We need the cooler for a slim relay: 25 W into still air at 40 °C, with the seat no more than 90 K above the air. Datum is the centre of its front face.

A copper plate, 19.8 wide and 77.2 mm high, is pressed on that face by two M3 screws at x +6.2, height ±34.5, reaching 3.5 mm in.

At the back, 64 mm behind the datum, a 1 mm steel bracket seats on you. Three M3 screws on the centreline, at heights +32, +21 and -31, reach 5 mm in. Over the bracket slides a latch plate 18.6 mm wide, 1.1 to 2.1 mm behind that seat; you keep it captive. Bracket walls 16.4 mm apart outside pass rearward. The rail's lips bear on you 3.5 mm behind the seat.

The module is 22.5 mm wide. A bracket tongue lies 39.5 mm below centre; panel screw heads start 41 mm above it. The screws must earth you. 100,000 a year.

90 K at 25 W allows 3.6 K/W. A 3.4 mm spine with five swept fins a side has about 370 mm of exposed outline. Over 78 mm of height that is 0.029 m², or 2.9 to 3.4 K/W at 10 to 12 W/m²K, if all the metal were as hot as the seat. But the heat runs 60 mm down the spine, which is 1.1 K/W from end to end at 200 W/mK. As it leaves along the way, about a third of that counts, and the cooler comes to 3.3 to 3.8 K/W.

As drawn it can thus miss the 3.6 K/W by 0.2, or about 5 K at the seat. Before the die is cut, the section needs a sixth fin a side at the same 10.8 mm pitch, with the foot and the bracket's seat 10.8 mm further back, at 74.8 mm. That makes about 434 mm of outline and 0.034 m², or 2.9 to 3.4 K/W with the spine counted. But it breaks the 64 mm asked for and makes the relay 114.1 mm deep instead of 103.3, so the new depth must be agreed first.

One constant section does everything, so it is extruded in 6063-T6 and sawn. The fins taper from about 2 to 1.3 mm, with gaps of some 7 mm for the air to rise.

The foot carries the bracket's channel in the same section. It is 19 mm wide and 2.3 mm deep under the lips, which leaves the latch 0.2 mm. The mouth is 17 mm, so the bracket's walls pass and the latch cannot.

The front holes go right through the face, about 3.7 mm thick there. The rear ones are 6.5 mm deep, where the foot is thickest. All are drilled and tapped after anodising, so the screws meet bare metal and carry the earth. The front is skimmed flat for the copper plate.

The part in CadQuery (millimetres):

```python
"""Heat sink."""

import cadquery as cq

WIDTH = 22.5
M3 = 3
SINK_H, SINK_D = 78, 67.5
FACE_EDGE, FACE_ROOT, SPINE = 3, 4.4, 3.4
FINS, FIN_PITCH, FIN_SPAN = 5, 10.8, 21.5
FIN_FIRST, FIN_SWEEP, FIN_ROOT, FIN_TIP = 5.2, 6.8, 2.4, 1.6
FOOT_ROOT, FOOT_EDGE = 55.5, 62.3
CHANNEL_W, CHANNEL_D, CHANNEL_SLOT, CHANNEL_MOUTH = 19, 3.5, 2.3, 17
CHANNEL_FLOOR = SINK_D - CHANNEL_D
REAR_SCREWS, REAR_THREAD = (32, 21, -31), 6.5  # heights of the bracket's screws, and depth of their holes
INPUT_X = 6.2
BORE_Y = 34.5
BOTH = (1, -1)


def mirrored(half):
    return [*half, *((-x, y) for x, y in reversed(half))]


def sink_section():
    """The extrusion: face, spine with swept fins, and a foot with a lipped channel."""
    root, tip, lip = SPINE / 2, FIN_SPAN / 2, CHANNEL_FLOOR + CHANNEL_SLOT
    half = [(WIDTH / 2, 0), (WIDTH / 2, FACE_EDGE)]
    for k in range(FINS):
        y = FIN_FIRST + k * FIN_PITCH
        half += [(root, y) if k else (root - 1, FACE_ROOT), (tip, y + FIN_SWEEP), (tip, y + FIN_SWEEP + FIN_TIP), (root, y + FIN_ROOT)]
    half += [(root, FOOT_ROOT), (tip, FOOT_EDGE), (tip, SINK_D), (CHANNEL_MOUTH / 2, SINK_D),
             (CHANNEL_MOUTH / 2, lip), (CHANNEL_W / 2, lip), (CHANNEL_W / 2, CHANNEL_FLOOR)]
    return mirrored(half)


def is_outer(e):
    """Corners of the face, fin tips, foot and channel mouth."""
    c = e.Center()
    return abs(c.x) > CHANNEL_W / 2 + 0.1 or c.y > SINK_D - 0.1


def is_crotch(e):
    """Corners where the fins, face and foot meet the spine."""
    return abs(e.Center().x) < SPINE / 2 + 0.1


edge, crotch = 0.2, 0.4

sink = cq.Workplane("XY").polyline(sink_section()).close().extrude(SINK_H / 2, both=True)
sink = sink.edges("|Z").filter(is_outer).fillet(edge)
sink = sink.edges("|Z").filter(is_crotch).fillet(crotch)

sink = (
    sink.copyWorkplane(cq.Workplane("XZ"))
    .pushPoints([(INPUT_X, end * BORE_Y) for end in BOTH])
    .hole(M3, FACE_ROOT + 1)
)
sink = (
    sink.copyWorkplane(cq.Workplane("ZX", origin=(0, CHANNEL_FLOOR, 0)))
    .pushPoints([(z, 0) for z in REAR_SCREWS])
    .hole(M3, REAR_THREAD)
)

result = sink
```
